- The tail of a palm-sized toy dinosaur. It closes the opening at the rear of the body and gives the animal its line.
- Datum: the centre of that opening, in the body's outer face. The axis points backward and 10 degrees down.
- The body's rim is ABS, 1.5 mm thick. Its hole is 11.8 mm across, with a flat 5.1 mm above the axis.
- The rim is split on the vertical centre plane, and its halves close from left and right.
- The body is about 18 mm across here, and the tail should continue its surface.
- Bosses inside the body begin close behind the rim.
- Room outside: 34 mm to the rear and 40 mm upward.
- Children will lift the 50 g toy by it and poke with it. It must neither turn nor pull out.
- 300,000 a year.

The rim closes from both sides, so it can do the fastening. The tail has a groove about 1.7 mm wide for the 1.5 mm rim, round a neck of 11.6 mm. Behind the groove a 14.2 mm flange reaches at least 1.2 mm past the edge of the hole all round, with a lead-in so that the halves find their way. A flat on the neck, 5.0 mm above the axis, meets the one in the hole and stops the tail from turning.

PVC can be had soft enough for the tip to give when a child pokes with it, and it injection-moulds well. But it owes its softness to plasticiser. Several phthalates are limited to 0.1% in toys, and plasticiser also creeps into the ABS rim, which it softens and can crack. The tail is therefore made of a TPU without plasticiser, of 85 to 95 Shore A, which also gives at the tip and can be injection-moulded. The outside starts at 18.2 mm across, curves upward and ends in a rounded tip of 3.4 mm.

A solid root would cool slowly and sink. A tapered hollow therefore runs in from the flange, about 6 mm across at the neck and 1.9 mm at its end near the tip. Its taper lets the core draw out in one straight pull. Under the hollow the root is still 6 to 7 mm thick, though. It takes over a minute to cool and can still sink there, so the mould needs a long hold under pressure.

The model, in FreeCAD:

```python
"""Tail, of TPU without plasticiser, 85 to 95 Shore A. x points to the rear and z up, from the toy's own origin: the centre of the body's opening lies at x = 27.7, z = 28 (RUMP)."""

import math
import FreeCAD as App
import Part
from FreeCAD import Vector

TAIL = [(27.7, 28, 9.1), (32, 28.2, 7.7), (37, 29.5, 6.4), (43, 32.6, 4.9), (47.7, 36.7, 3.4), (51.5, 41.7, 1.7)]  # x, z, radius
DRAFT = 0.7
BODY_WALL = 1.5
PLAY = 0.1  # between mouldings that nest
LEAD_IN = 0.4  # chamfer on the flange
FAR = 80  # reach of a cut that goes right through
TAIL_TILT, TAIL_NECK_D, TAIL_FLANGE_D, TAIL_FLAT = 10, 11.6, 14.2, 5  # neck, flange and key
TAIL_CORE_TIP, TAIL_CORE, TAIL_CORE_RISE = (47.6, 35.6), (1.9, 30), 19  # where the hollow ends; its size there and the length of the cut, which runs out past the flange
tan = lambda degrees: math.tan(math.radians(degrees))
way = lambda degrees: Vector(math.cos(math.radians(degrees)), 0, math.sin(math.radians(degrees)))  # in the centre plane, up from +x


def frame(origin, x_dir, z_dir):
    """The placement of a plane with the given x direction and normal."""
    return App.Placement(origin, App.Rotation(x_dir, z_dir.cross(x_dir), z_dir, "ZXY"))


RUMP = frame(Vector(TAIL[0][0], 0, TAIL[0][1]), way(90 - TAIL_TILT), way(-TAIL_TILT))
on = lambda plane, x, y, z: plane.multVec(Vector(x, y, z))


def post(start, end, d, draft=DRAFT):
    """A round post or hole, d across at its start, that widens toward its end."""
    axis = end - start
    if draft:
        return Part.makeCone(d / 2, d / 2 + axis.Length * tan(draft), axis.Length, start, axis)
    return Part.makeCylinder(d / 2, axis.Length, start, axis)


def block(plane, xs, ys, zs, draft=DRAFT):
    """A rib or pocket over xs and ys of a plane, true at zs[0], that widens toward zs[1]."""
    def grown(z, g):
        corners = [(xs[0] - g, ys[0] - g), (xs[1] + g, ys[0] - g), (xs[1] + g, ys[1] + g), (xs[0] - g, ys[1] + g)]
        points = [on(plane, x, y, z) for x, y in corners]
        return Part.makePolygon(points + [points[0]])

    return Part.makeLoft([grown(zs[0], 0), grown(zs[1], abs(zs[1] - zs[0]) * tan(draft))], True, True)


def keyed_round(d, flat, zs):
    """A round on the tail's axis with a flat on top."""
    return post(on(RUMP, 0, 0, zs[0]), on(RUMP, 0, 0, zs[1]), d, 0).cut(block(RUMP, (flat, FAR), (-FAR, FAR), (-FAR, FAR), 0))


def spine(rows, steps):
    """Rows at even steps, on smooth curves through the given ones."""
    curves = []
    for i in range(len(rows[0])):
        curve = Part.BSplineCurve()
        curve.interpolate(Points=[Vector(k, row[i], 0) for k, row in enumerate(rows)], Parameters=[float(k) for k in range(len(rows))])
        curves.append(curve)
    return [tuple(curve.value(k * (len(rows) - 1) / steps).y for curve in curves) for k in range(steps + 1)]


def circle(plane, r):
    """A round section, centred on a plane."""
    wire = Part.Wire(Part.makeCircle(r))
    wire.Placement = plane
    return wire


def tail_core():
    """The hollow in the tail."""
    (x, z), d, long = TAIL_CORE_TIP, *TAIL_CORE
    start = Vector(x, 0, z)
    return post(start, start - way(TAIL_CORE_RISE) * long, d, 5.5)


rows = spine(TAIL, 20)
rises = [math.degrees(math.atan2(b[1] - a[1], b[0] - a[0])) for a, b in zip(rows, [*rows[2:], rows[-1]])]
rises = [-TAIL_TILT, *(min(rise, -TAIL_TILT + 4 * k) for k, rise in enumerate(rises, 1))]
sections = [circle(frame(Vector(x, 0, z), Vector(0, 1, 0), way(rise)), r) for (x, z, r), rise in zip(rows, rises)]
x, z, r = rows[-1]
tip = frame(Vector(x, 0, z), Vector(0, 1, 0), way(rises[-1]))
dome = []
for a in (35, 55, 75, 86):
    ahead = App.Placement(Vector(0, 0, r * (way(a).z - way(15).z)), App.Rotation())
    dome.append(circle(tip * ahead, r * way(a).x / way(15).x))
tail = Part.makeLoft(sections + dome, True, False, False, 8)
tail = tail.fuse(post(on(RUMP, 0, 0, 0.5), on(RUMP, 0, 0, -BODY_WALL - 1.7), TAIL_FLANGE_D, 0)).removeSplitter()

# the groove that takes the shells' rim opens toward each flank
halves = []
for side in (1, -1):
    flank = frame(RUMP.Base, way(90 - TAIL_TILT), Vector(0, side, 0))
    halves.append(block(flank, (-FAR, FAR), sorted((-side * (BODY_WALL + 2 * PLAY), side * 0.02)), (0, 12)))
groove = halves[0].fuse(halves[1])
tail = tail.cut(groove.cut(keyed_round(TAIL_NECK_D, TAIL_FLAT, (-5, 5))))

rim = -BODY_WALL - 2 * PLAY
lead_in = post(on(RUMP, 0, 0, rim - LEAD_IN), on(RUMP, 0, 0, rim + 0.2), TAIL_FLANGE_D + 1, 0).cut(
    post(on(RUMP, 0, 0, rim - LEAD_IN - 0.1), on(RUMP, 0, 0, rim + 0.3), TAIL_FLANGE_D + 0.2, -45))
tail = tail.cut(lead_in)  # lead-in on the flange
tail = tail.cut(tail_core())

result = tail
Part.show(result)
```
